- Closes the top of a small hydraulic cylinder, holds the rod guide down and keeps dirt off the rod.
- Datum: top of the guide, on the rod's axis.
- Guide below: 26 mm across. An 18 mm rod seal lies open in its top face and needs backing.
- Rod: 10 mm, ground, slides 34.7 mm at every full bend.
- Cylinder: M28 × 1 internal thread, from the guide up to the cylinder's end at 7 mm.
- At full bend a swinging part comes to about 1.2 mm above that end.
- Load: 150 bar on the guide's ring area of 452 mm², 6.8 kN upward.
- Dust, sweat, rain; must come out for a change of seals. 1,000 a year.

With only 1.2 mm free above the cylinder, a hexagon head is out. The nut is a plain threaded ring, 7 mm long and flush with the end. Two holes, 3 mm across and 3 mm deep on a 10 mm radius, take a pin spanner.

I turn it from 7075. Between chamfers about 5.6 mm of M28 × 1 carries the load. Counting half the thread's height in shear, 6,790 N / (0.5 × π × 27 × 5.6) is about 29 MPa, so steel would only add mass.

The bore is 10.3 mm. The rod never touches it, as the guide does the guiding, yet the 0.15 mm gap is small enough to back the rod seal under pressure.

A groove 12.5 mm across and 2 mm wide holds a 10 × 1.5 mm O-ring, squeezed to 1.25 mm against the rod. It wipes off dirt before the seal meets it.

The part in FreeCAD (millimetres):

```python
"""Gland nut."""

import math
import FreeCAD as App
import Part
from FreeCAD import Vector

ROD_D = 10
NUT_D = 28
NUT_L = 7


def half_section(outside, bore):
    """Half the section of a turned piece: rows of (diameter, z), both lists rising."""
    points = [Vector(d / 2, 0, z) for d, z in bore + outside[::-1]]
    return Part.Face(Part.makePolygon(points + points[:1]))


def groove(root, z, width, rim):
    """The room of a turned groove that starts at z."""
    outer = Part.makeCylinder(max(root, rim) / 2, width, Vector(0, 0, z))
    inner = Part.makeCylinder(min(root, rim) / 2, width, Vector(0, 0, z))
    return outer.cut(inner)


def drilled(at, way, d, depth, point=118):
    """The room that a drill leaves: full size to depth, then its point."""
    tip = d / 2 / math.tan(math.radians(point / 2))
    hole = Part.makeCylinder(d / 2, depth, at, way)
    return hole.fuse(Part.makeCone(d / 2, 0, tip, at + way * depth, way)).removeSplitter()


def chamfered(d, z0, z1, c):
    """Rows of a round that is chamfered at both ends."""
    return [(d - 2 * c, z0), (d, z0 + c), (d, z1 - c), (d - 2 * c, z1)]


NUT = (chamfered(NUT_D, 0, NUT_L, 0.7), [(ROD_D + 0.3, 0), (ROD_D + 0.3, NUT_L)])
WIPER = (12.5, 3.5, 2)
NUT_KEY = (10, 3, 3)  # holes for a pin spanner: radius, diameter, depth

part = half_section(*NUT).revolve(Vector(0, 0, 0), Vector(0, 0, 1), 360)
part = part.cut(groove(*WIPER, ROD_D))
for x in (NUT_KEY[0], -NUT_KEY[0]):
    part = part.cut(drilled(Vector(x, 0, NUT_L), Vector(0, 0, -1), *NUT_KEY[1:]))

result = part.removeSplitter()
Part.show(result)
```
